An aluminium collar screws into a gear head by an M26x1.5 thread and is tightened with 30 N m, yet the air port on its side has to finish within 3° of a set direction. Something between the head's face and the collar's shoulder must settle that for each drive; the nominal gap there is 4 mm. The collar has a 28 mm pilot through the gap and a 46 mm shoulder with a 1.5 mm chamfer, and the place stays visible and bare to workshop air. Plan for 300 a year.

One turn of the thread is 1.5 mm, so 0.1 mm of thickness turns the collar by 24°, and 3° is about 0.012 mm. No stock shim hits that. I make a ring that is turned from bar and parted off, then faced on its second side after a trial fit of the collar. At most half a pitch, 0.75 mm either way from 4 mm, brings any pair into line. Facing only takes metal off, though, so a ring made 4 mm thick would be up to 0.75 mm too thin for about half the pairs. I therefore model the blank, parted off at 5 mm. That leaves 0.25 to 1.75 mm to face off, and the edges of its second side are chamfered again after the last cut.

Because the last cut comes at assembly, a coated ring would lose its coating there. Stainless 303 needs none and turns well.

The bore is 28.1 mm, an easy fit on the pilot, which does the centring. The outside is 42 mm, just inside the chamfered shoulder. Tightening to 30 N m presses with roughly 6 kN, about 9 MPa on the faces, so the aluminium on both sides is not marked. All edges are chamfered 0.5 mm.

The model, in FreeCAD:

```python
"""Clocking ring."""

import FreeCAD as App
import Part
from FreeCAD import Vector

EDGE = 0.5  # edge break and lead-in
NECK_D = 42
NECK_LENGTH = 5  # the blank; at assembly its second side is faced to leave 3.25 to 4.75, and chamfered again
NECK_BORE = 28.1

inner = NECK_BORE / 2
outer = NECK_D / 2

# The half section, to be revolved about z
section = Part.makePolygon([
    Vector(inner + EDGE, 0, 0),
    Vector(outer - EDGE, 0, 0),
    Vector(outer, 0, EDGE),
    Vector(outer, 0, NECK_LENGTH - EDGE),
    Vector(outer - EDGE, 0, NECK_LENGTH),
    Vector(inner + EDGE, 0, NECK_LENGTH),
    Vector(inner, 0, NECK_LENGTH - EDGE),
    Vector(inner, 0, EDGE),
    Vector(inner + EDGE, 0, 0),
])

ring = Part.Face(section).revolve(Vector(0, 0, 0), Vector(0, 0, 1), 360)

result = ring
Part.show(result)
```
